Design the fingertip of a robot hand that throws baseballs. It turns on the link before it, which ends in a tongue 6.25 wide, rounded 5.7 about the joint and drilled 3.2. The tongue rises from a round body 12.5 in diameter, whose shoulders lie 5.9 mm before the joint's axis and must stay clear of the fingertip. The tongue also has a flat 6 mm beyond the joint's axis, meant to stop the fingertip when the finger is straight. From there it should fold by at least 60°. The crew sets the angle by hand and fixes it with one M3 × 12 cap screw through the joint. A horn as wide as the tongue sticks out at the back of the finger and must stay free. The ball rolls off over the tip; at worst it presses with 98 N, 12 mm beyond the axis, and the angle must not slip. The next finger is 22 mm away. Four a year.

The ball tries to turn the joint with 98 × 12 = 1.2 Nm, and only clamping holds it. The near end is therefore a fork that the screw draws onto the tongue. Two faces at a mean radius of 3.7 mm, with a friction of 0.15, need about 1,050 N, roughly half of what an M3 screw gives. Grease on these faces would spoil it, so the grip is to be tested.

The slot is 6.3 wide, so the cheeks close only 0.05 before they grip. It is open at front and back, which frees the horn, and its floor is 6 mm from the axis, where the tongue's flat stops the finger straight.

A diameter of 12.5 leaves cheeks of 3.1 mm. One is tapped M3, six threads long; the other has a clear hole and a flat for the head. The end is a full half ball, so the baseball meets no edge. The tip lies 28 from the axis. I turn it from 7075 bar, then mill the fork.

The model, in CadQuery:

```python
"""Distal link."""

import cadquery as cq

HEAD_BORE = 6
DISTAL = 28
FINGER_R = 6.25
FORK_R = 5.5
SLOT = 6.3
SLOT_DEPTH = 6
SCREW_FLAT = 5.9
PIVOT_CLEAR = 3.2


def forked(body, slot_depth):
    """Rounds the open rod's near end about the joint at the origin, and slots it."""
    end = (
        cq.Workplane("YZ")
        .moveTo(-2 * FINGER_R, 0)
        .lineTo(-FORK_R, 0)
        .threePointArc((0, -FORK_R), (FORK_R, 0))
        .lineTo(2 * FINGER_R, 0)
        .lineTo(2 * FINGER_R, -2 * FINGER_R)
        .lineTo(-2 * FINGER_R, -2 * FINGER_R)
        .close()
        .extrude(2 * FINGER_R, both=True)
    )
    slot = (
        cq.Workplane("XY", origin=(0, 0, -FINGER_R))
        .rect(SLOT, 3 * FINGER_R)
        .extrude(FINGER_R + slot_depth)
    )
    return body.cut(end).cut(slot)


def clamp_holes(body):
    """A fork that an M3 screw draws shut: a flat and a clear hole in one cheek, the thread in the other."""
    flat = cq.Workplane("YZ", origin=(SCREW_FLAT, 0, 0)).circle(HEAD_BORE / 2).extrude(1)
    clear = cq.Workplane("YZ").circle(PIVOT_CLEAR / 2).extrude(FINGER_R)
    thread = cq.Workplane("YZ").circle(3 / 2).extrude(-FINGER_R)
    return body.cut(flat).cut(clear).cut(thread)


link = (
    cq.Workplane("XZ")
    .moveTo(0, -FINGER_R)
    .lineTo(FINGER_R, -FINGER_R)
    .lineTo(FINGER_R, DISTAL - FINGER_R)
    .radiusArc((0, DISTAL), -FINGER_R)
    .close()
    .revolve(360, (0, 0, 0), (0, 1, 0))
)
link = forked(link, SLOT_DEPTH)
link = clamp_holes(link)

result = link
```
